A 14 kg battery with a painted steel case is pushed sideways into a robot's steel tray by hand, perhaps daily. At the end of its way a plug must find its socket, which accepts an error of 1.5 mm. The case should therefore run within about 0.5 mm of its line.

One long side of the battery runs against the tray. On the other there are 4 mm between case and tray wall when it is in line, and this part goes there, at two places along the wall. The wall has M3 threads 70 mm apart at each place, near mid-height of the case, which is 72 mm high. The battery always enters from the same end, and may arrive a few millimetres out of line.

We need 300 a year.

The guide has to fill a 4 mm gap, steer a heavy case and not scratch it. Nylon slides well on paint without grease, and as a small flat piece it is simply sintered from PA12 powder.

It is 3.5 mm thick, which leaves the 0.5 mm asked for, well inside the plug's 1.5 mm. At 140 × 30 mm it bears on a broad face, so the case does not dig in.

The end that meets the battery first starts at 1 mm and rises to full thickness over 25 mm. A case that arrives up to 3 mm out of line still meets the ramp, not an edge, and is pushed straight. The far end has a 1 mm radius.

Two M3 countersunk screws at ±35 mm hold it. Their heads lie 0.2 mm below the surface, so the battery clears them until the nylon there has worn by that much. The guide can be changed, and must be before then, or the steel heads scratch the case.

The part in CadQuery (millimetres):

```python
"""Battery guide."""

import cadquery as cq

CLEARANCE = {2: 2.2, 2.5: 2.7, 3: 3.4, 4: 4.5, 5: 5.5, 6: 6.6, 8: 9}
SUNK_HEAD, SUNK_BELOW = 2.24, 0.2  # ISO 10642: head over shank, and how far it lies under the face
GUIDE_SIZE = (140, 3.5, 30)
GUIDE_RAMP = 25
GUIDE_SCREW_X = 35


def guide_screws(level):
    return cq.Workplane("ZX", origin=(0, level, 0)).pushPoints([(0, GUIDE_SCREW_X), (0, -GUIDE_SCREW_X)])


def make_battery_guide():
    """Its ramp meets the battery on its way in."""
    length, t, height = GUIDE_SIZE
    m = 3
    guide = (
        cq.Workplane("XY")
        .polyline([(-length / 2, 0), (length / 2, 0), (length / 2, t), (GUIDE_RAMP - length / 2, t), (-length / 2, 1)])
        .close()
        .extrude(height / 2, both=True)
        .edges("|Z and >X and >Y")
        .fillet(1)
    )
    screws = guide_screws(t)
    return (
        guide.copyWorkplane(screws)
        .pushPoints([(0, GUIDE_SCREW_X), (0, -GUIDE_SCREW_X)])
        .cskHole(CLEARANCE[m], SUNK_HEAD * m + 2 * SUNK_BELOW, 90)
    )


result = make_battery_guide()
```
